This is the shell of a conveyor roller that carries a fabric belt 440 mm wide; each conveyor has one at either end, so 50 are made a year. Two steel end discs, 90 mm in diameter and 6 mm thick, ride on a 25 mm shaft with their outer faces 440 mm apart, and the shell joins them. The belt's bed lies 45 mm above the shaft's axis and must run level onto the roller. The belt pulls with up to 1,500 N, spread over its width, and the roller must stay straight so that the belt tracks. The machine is wiped down damp daily.

Bed height and discs ask for a shell 90 mm across, and the space between the discs makes it 440 - 2 x 6 = 428 mm long. What remains to choose is the wall.

I take stainless 304 tube with a 3 mm wall, sawn square. The belt's pull bends it with 1,500 x 0.44 / 8 = 83 N m. The section modulus is about 17,300 mm³, so the stress is only 5 MPa and the roller stays straight. The wall is also thick enough to weld to the discs all round.

The tube's outside is flush with the discs. The welds between them lie under the belt, 6 mm from its edges, and are ground flush too, so the belt finds no step there. The surface is plain and cylindrical. Tracking is left to the adjustment at the tail roller's bearings, so the shell needs no turning.

CAD program (build123d, mm):

```python
"""Roller tube."""

from build123d import *

BELT_W = 440
ROLLER_D = 90
X, Y, Z, CUT = Vector(1, 0, 0), Vector(0, 1, 0), Vector(0, 0, 1), Mode.SUBTRACT


def across(axis, level):
    return {"X": Plane.YZ.offset(level), "Y": Plane.XZ.offset(-level), "Z": Plane.XY.offset(level)}[axis]


def pad(axis, sketch, start, end, mode=Mode.ADD):
    extrude(sketch, amount=end - start, dir={"X": X, "Y": Y, "Z": Z}[axis], mode=mode)


def rod(axis, d, start, end, *centres, mode=Mode.ADD):
    with BuildSketch(across(axis, start)) as sketch:
        with Locations(*centres or [(0, 0)]):
            Circle(d / 2)
    pad(axis, sketch.sketch, start, end, mode)


def pipe(axis, outside, inside, start, end):
    rod(axis, outside, start, end)
    rod(axis, inside, start, end, mode=CUT)


with BuildPart() as piece:
    pipe("X", ROLLER_D, ROLLER_D - 6, -BELT_W / 2 + 6, BELT_W / 2 - 6)

result = piece.part
```
